The sweeper's drive axle is bolted on top of two hollow steel arms. Tightening the bolts would squeeze the arms flat, so the clamping force needs its own path through them.

The arm is a box tube, 60 mm high, 45 wide, with 4 mm walls. Each M12 bolt comes in from below, square to the arm and on its middle line, and threads into the axle's flat pad, which rests on the arm's top face. The bolt head is 18 mm across flats. Take the arm's underside as datum: the pad is at 60 mm. Holes in the arm may be up to 24 mm, as it also bends there.

Each bolt is tightened to 45 kN and must stay tight under shocks and in salt water. There are four bolts to a vehicle, so 480 a year.

What has to be carried is pure compression between bolt head and axle pad, so the part is a length of round steel tube around the bolt. I use S355 tube, 20 mm outside with a 3.5 mm wall, sawn square to 60 mm. It ends flush with both faces of the arm, so the pad seats on sleeve and arm together.

The 13 mm bore clears the M12 bolt by 1 mm. The section is π / 4 × (20² − 13²) = 181 mm², so 45 kN gives 249 MPa, about 70% of the yield strength. A thinner wall would eat up that margin, and a larger diameter would take more out of the arm's top and bottom walls.

The sleeve passes through both walls and is welded in, which also closes the holes against water. The outer edges of the arm's holes are bevelled by 1.5 mm to take the weld, and both welds are ground flush, since a proud bead would keep the pad and the bolt head off the sleeve. With the bevel a 20.2 mm hole opens to 23.2 mm, within the 24 mm allowed.

The part in CadQuery (millimetres):

```python
"""Crush sleeve."""

import cadquery as cq


def pipe(diameter, wall, length):
    return cq.Workplane("XY").circle(diameter / 2).circle(diameter / 2 - wall).extrude(length)


TRAILING = (45, 60, 4)
CRUSH_SLEEVE = (20, 3.5)  # the axle's bolts clamp through these, not through the hollow arm


def make_crush_sleeve():
    return pipe(*CRUSH_SLEEVE, TRAILING[1])


result = make_crush_sleeve()
```
